A 0.61 kg battery, 76 x 98 x 45 mm, stands on foam in a drone's sensor pod, with its underside 3.7 mm above a metal floor. The foam is two pads, 24 x 36 mm and 5 mm thick when free, so the holder must squeeze them by 1.3 mm. Something has to hold it down and carry two circuit boards over it, since there is no floor left for them.

Datum: the floor, under the battery's centre, y lengthwise. M3 threads in the floor lie at (±44.5, ±30). The first board is 72 x 50 mm with holes at (±32, -44) and (±32, -2). The second is 56 x 34 mm with holes at (±24, 24). Leave air and solder room under both.

The battery's main lead leaves the end at y = -49, near x = -21, and a charging lead leaves the left side near y = -15. The pod's lid is 87.5 mm above the floor, and plugs and leads need the space under it. Allow for 3 g landings. One per aircraft, 30 a year.

The battery goes in first, so the holder can be an upturned box dropped over it. At 3 g the battery's mass pulls with only 18 N. The squeezed foam pushes up all the time as well: taken at 0.05 N/mm², its 1728 mm² give 86 N. Together that is 104 N, or 26 N a foot. With the screw 4.2 mm from the wall, this bends the foot's root to 10.5 N/mm², against a strength of about 45 N/mm², so PA12 with 2 mm walls is ample. Printing gives walls, feet and bosses in one piece.

The inside leaves 0.3 mm round the battery, and the top rests on it at 48.7 mm. Openings 52.6 mm wide in the ends and 44 mm wide in the sides let the leads out and air in. Wall remains at the corners and beside the four feet, which are 2.5 mm thick and take the M3 screws.

Six bosses, 7 mm across and 8 mm high, lift the boards to 58.7 mm, which leaves almost 29 mm under the lid for boards, plugs and leads. Their 2.3 mm pilot holes take tapping screws and stop 1 mm short of the inside, so a 9.5 mm screw ends clear of the battery.

The part in build123d (millimetres):

```python
"""Pack cradle."""

import math
from build123d import *

CLEAR = {2: 2.4, 2.5: 2.9, 3: 3.4, 4: 4.5}
PRINT_PLAY = 0.3
WALL = 2  # printed walls
PACK_FOAM = 5
PACK_SQUEEZE = 1.3
POD_PACK, POD_PACK_Y, POD_PACK_LIFT = (76, 98, 45), 3, PACK_FOAM - PACK_SQUEEZE  # 8 cells 21700 take 70.2 x 86.4 x 43.2; it stands on foam, off the warm metal floor
CRADLE_SCREWS, CRADLE_FOOT, CRADLE_BOSS = [(x, y) for x in (-44.5, 44.5) for y in (-30, 30)], (10, 2.5), (7, 8)
POD_BOARD_Y = -20
POD_BOARD_SCREWS = [(x, y) for x in (-32, 32) for y in (-21, 21)]
SWITCH_Y = 27
SWITCH_SCREWS = [(-24, 0), (24, 0)]
UP = (Align.CENTER, Align.CENTER, Align.MIN)
Z = Vector(0, 0, 1)


def boss(at, way, d, length, mode=Mode.ADD):
    add(Solid.make_cylinder(d / 2, length, Plane(Vector(at), z_dir=Vector(way))), mode=mode)


def bore(at, way, d, depth):
    boss(at, way, d, depth, Mode.SUBTRACT)


CRADLE_TOP = POD_PACK_LIFT + POD_PACK[2] + WALL
CRADLE_BOSSES = [(x, POD_BOARD_Y - POD_PACK_Y + y) for x, y in POD_BOARD_SCREWS] + [(x, SWITCH_Y - POD_PACK_Y + y) for x, y in SWITCH_SCREWS]

# Holds the pod's pack down and carries the interface board and the Ethernet switch
w, l, h = POD_PACK[0] + 2 * PRINT_PLAY, POD_PACK[1] + 2 * PRINT_PLAY, CRADLE_TOP - WALL
with BuildPart() as cradle:
    Box(w + 2 * WALL, l + 2 * WALL, CRADLE_TOP, align=UP)
    for x, y in CRADLE_SCREWS:
        with Locations((x - math.copysign(1, x), y, 0)):
            Box(CRADLE_FOOT[0] + 2, CRADLE_FOOT[0], CRADLE_FOOT[1], align=UP)
        bore((x, y, 0), Z, CLEAR[3], CRADLE_FOOT[1])
    for x, y in CRADLE_BOSSES:
        boss((x, y, CRADLE_TOP), Z, *CRADLE_BOSS)
        bore((x, y, CRADLE_TOP - 1), Z, 2.3, CRADLE_BOSS[1] + 1)
    Box(w, l, h, align=UP, mode=Mode.SUBTRACT)
    Box(w - 24, 2 * l, h - 8, align=UP, mode=Mode.SUBTRACT)
    Box(2 * w, 44, h - 8, align=UP, mode=Mode.SUBTRACT)

result = cradle.part
```
